Joins the ends of two phases in the winding of a small wind generator. The winding is later cast in resin, so the joint can never be reached again.

- Datum: the winding's axis and its middle plane.
- The two coils to be joined are neighbours, 40° apart. Each has a flat outer edge 90 mm from the axis, reaching 6.5 mm to either side of its centreline. Contact is on the coil's upper half.
- One of these coils takes a second such link on the other half of the same edge.
- Room: coil corners reach 90.3 mm from the axis, and the tray's wall stands at 93.5 mm. Another wire passes up to 2.5 mm above the middle plane; the resin ends at 6 mm.
- Current: 12 A in short spells, and about 70 A for under a second while braking.
- Quantity: 4,000 a year.

There are only 3.2 mm between coil corners and tray wall, so the link is a single round wire that follows the ring. Copper wire of 1.6 mm has 2.0 mm², which carries 12 A at 6 A/mm². It is cut, bent in one plane and tinned for soldering.

The middle runs on an arc of 92.2 mm radius. That leaves 0.5 mm to the wall and more than that to the coils, so resin can flow round it on both sides.

At each end the wire steps in and runs straight along the coil's edge for 7 mm. The first 5.5 mm lie along the flat, with 0.14 mm between them for solder; over the last 1.5 mm the coil curves away and the gap widens to 0.2 mm. Even 5.5 mm of lap gives the joint more area than a butted end would.

Each lap starts 1 mm from the coil's centreline. On the coil that takes two such links, their ends therefore stay 2 mm apart and don't collide. Bends are 2.5 mm in radius at the wire's centre.

Lying flat, the link needs only 1.6 mm of the 3.5 mm height above the passing wire.

The part in FreeCAD (millimetres):

```python
"""Star link, drawn with the wire's centre at z = 0. It is fitted 4 mm higher, above the winding's middle plane."""

import math
import FreeCAD as App
import Part
from FreeCAD import Vector

COILS = 9
COIL_LEG = 15
EYE_OUT = 75
LINK_D = 1.6
LINK_R = 92.2
LINK_BEND = 2.5
LINK_LAP, LINK_RISE, SOLDER_GAP = 7, 9, 0.14  # a link lies along its coil, and reaches its circle so many degrees on


def polar(radius, angle, z=0):
    return Vector(radius * math.cos(math.radians(angle)), radius * math.sin(math.radians(angle)), z)


def copper_wire(path):
    start = path.Edges[0]
    circle = Part.Circle(start.valueAt(start.FirstParameter), start.tangentAt(start.FirstParameter), LINK_D / 2)
    return path.makePipeShell([Part.Wire(circle.toShape())], True, False)


def lap_bend(before, corner, after):
    """Start, middle and end of the bend between two straight runs."""
    u, v = (corner - before).normalize(), (after - corner).normalize()
    half = u.getAngle(v) / 2
    setback = LINK_BEND * math.tan(half)
    middle = corner + (v - u).normalize() * (LINK_BEND / math.cos(half) - LINK_BEND)
    return [corner - u * setback, middle, corner + v * setback]


def rim_bend(before, corner):
    """Start, middle and end of the bend from a straight run into the link's circle."""
    v = (corner - before).normalize()
    side = corner + Vector(-v.y, v.x, 0) * LINK_BEND
    inner = LINK_R - LINK_BEND  # the bend's centre lies on this radius
    along = side.dot(v)
    shift = -along + math.sqrt(along ** 2 - side.dot(side) + inner ** 2)
    centre = side + v * shift
    start, end = corner + v * shift, centre * (LINK_R / inner)
    middle = centre + (start + end - centre * 2).normalize() * LINK_BEND
    return [start, middle, end]


def link_path(coils_on):
    """A wire round the stator's rim, from the coil toward +x to the one so many further on."""
    turn, lap_x = 360 * coils_on / COILS, EYE_OUT + COIL_LEG + SOLDER_GAP + LINK_D / 2
    corners = [Vector(lap_x, 1, 0), Vector(lap_x, 1 + LINK_LAP, 0), polar(LINK_R, LINK_RISE)]
    first = [corners[0]] + lap_bend(*corners) + rim_bend(corners[1], corners[2])
    rotation = App.Rotation(Vector(0, 0, 1), turn)
    last = [rotation.multVec(Vector(point.x, -point.y, 0)) for point in first[::-1]]
    edges = [
        Part.LineSegment(first[0], first[1]),
        Part.Arc(first[1], first[2], first[3]),
        Part.LineSegment(first[3], first[4]),
        Part.Arc(first[4], first[5], first[6]),
        Part.Arc(first[6], polar(LINK_R, turn / 2), last[0]),
        Part.Arc(last[0], last[1], last[2]),
        Part.LineSegment(last[2], last[3]),
        Part.Arc(last[3], last[4], last[5]),
        Part.LineSegment(last[5], last[6]),
    ]
    return Part.Wire([edge.toShape() for edge in edges])


def make_star_link():
    return copper_wire(link_path(1))  # joins the ends of two phases


result = make_star_link()
Part.show(result)
```
